- Covers the lock nut at the side of a monitor arm's tilting head. It is taken off when the tilt's friction is reset with a spanner.
- Datum: the outer face of the head's steel cheek, and the tilt axis.
- Nut: M8, 13 mm across flats. Its hexagon is 6 mm high; the whole nut is 8 mm, and the bolt ends 9 mm above the datum.
- The cheek is rounded to 17 mm radius, with a notch that comes in to 12 mm from the axis and should be hidden. It has no holes to spare.
- Room: 22 mm radius, 20 mm high.
- Seen every day, so black and smooth; 80,000 a year.

The only thing to hold on to is the nut, so the cap carries a hexagonal socket inside. The nut's usable hexagon is just 6 mm high. The socket starts 2 mm above the cheek and narrows slightly upwards, and a rib on each of its six flats stands in to about 12.6 mm across, against the nut's 13 mm. The ribs give way as the cap is pressed on, so nuts at either end of their tolerance are gripped.

ABS suits a visible press fit, and a two-part mould makes it in one shot.

Outside, the cap is a round cup of 17 mm radius at the rim, the same as the cheek, and so covers the notch. The wall is 1.5 mm with 1 degree of draft. A low dome closes it at 14 mm, which leaves 12.5 mm inside at the centre for a bolt that ends at 9 mm.

The model, in CadQuery:

```python
"""Tilt cap."""

from math import atan, cos, radians, sin, tan
import cadquery as cq

SEAT_DRAFT = 0.6
DRAFT = 1
M8_AF = 13
CRUSH_R = 0.5
TILT_CAP_CRUSH = 0.25  # the tilt nut reaches only the low end of its cap's ribs
CHEEK_R = 17
TILT_CAP_H, TILT_DOME_D, TILT_DOME_RISE = 11.5, 29, 2.5
TILT_CAP_WALL, SOCKET_Z = 1.5, 2


def hexagon(across_flats, z=0):
    """Its flats face along x."""
    corner_r = across_flats / 2 / cos(radians(30))
    corners = [(corner_r * cos(radians(a)), corner_r * sin(radians(a))) for a in range(30, 390, 60)]
    return cq.Workplane("XY", origin=(0, 0, z)).polyline(corners).close()


def nut_socket(length, wall, flare, crush):  # a hexagonal sleeve above z = 0, which grips by its taper and by a rib on each flat
    outer = M8_AF + 2 * wall
    outer_top = outer - 2 * length * tan(radians(flare))
    sleeve = cq.Workplane(obj=cq.Solid.makeLoft([hexagon(outer).val(), hexagon(outer_top, length).val()], True))
    seat = hexagon(M8_AF).extrude(length, taper=SEAT_DRAFT)
    rib = cq.Solid.makeCone(CRUSH_R - 0.1, CRUSH_R + 0.05, length - 0.5)
    ribs = (
        cq.Workplane("XY", origin=(0, 0, 0.5))
        .polarArray(M8_AF / 2 - crush + CRUSH_R, 0, 360, 6)
        .eachpoint(lambda loc: rib.moved(loc), useLocalCoordinates=True)
    )
    return sleeve.cut(seat).union(ribs)


r, dome, wall, top = CHEEK_R, TILT_DOME_D / 2, TILT_CAP_WALL, TILT_CAP_H + TILT_DOME_RISE
taper = TILT_CAP_H * tan(radians(DRAFT))

# midpoint of the dome's arc
dome_r = (dome**2 + TILT_DOME_RISE**2) / (2 * TILT_DOME_RISE)
half_angle = atan(TILT_DOME_RISE / dome)
mid_x, mid_z = dome_r * sin(half_angle), top - dome_r * (1 - cos(half_angle))

cap = (
    cq.Workplane("XZ")
    .moveTo(0, top)
    .threePointArc((mid_x, mid_z), (dome, TILT_CAP_H))
    .lineTo(r - taper, TILT_CAP_H)
    .lineTo(r, 0)
    .lineTo(r - wall, 0)
    .lineTo(r - wall - taper, TILT_CAP_H - wall)
    .lineTo(dome, TILT_CAP_H - wall)
    .threePointArc((mid_x, mid_z - wall), (0, top - wall))
    .close()
    .revolve(360, (0, 0, 0), (0, 1, 0))
)
cap = cap.edges("%CIRCLE").filter(lambda e: abs(e.radius() - (r - taper)) < 1e-4).fillet(1)
cap = cap.edges("%CIRCLE").filter(lambda e: abs(e.radius() - (r - wall - taper)) < 1e-4).fillet(wall / 3)

socket = nut_socket(top - wall - SOCKET_Z, 0.6 * wall, -SEAT_DRAFT, TILT_CAP_CRUSH)
result = cap.union(socket.translate((0, 0, SOCKET_Z)))
```
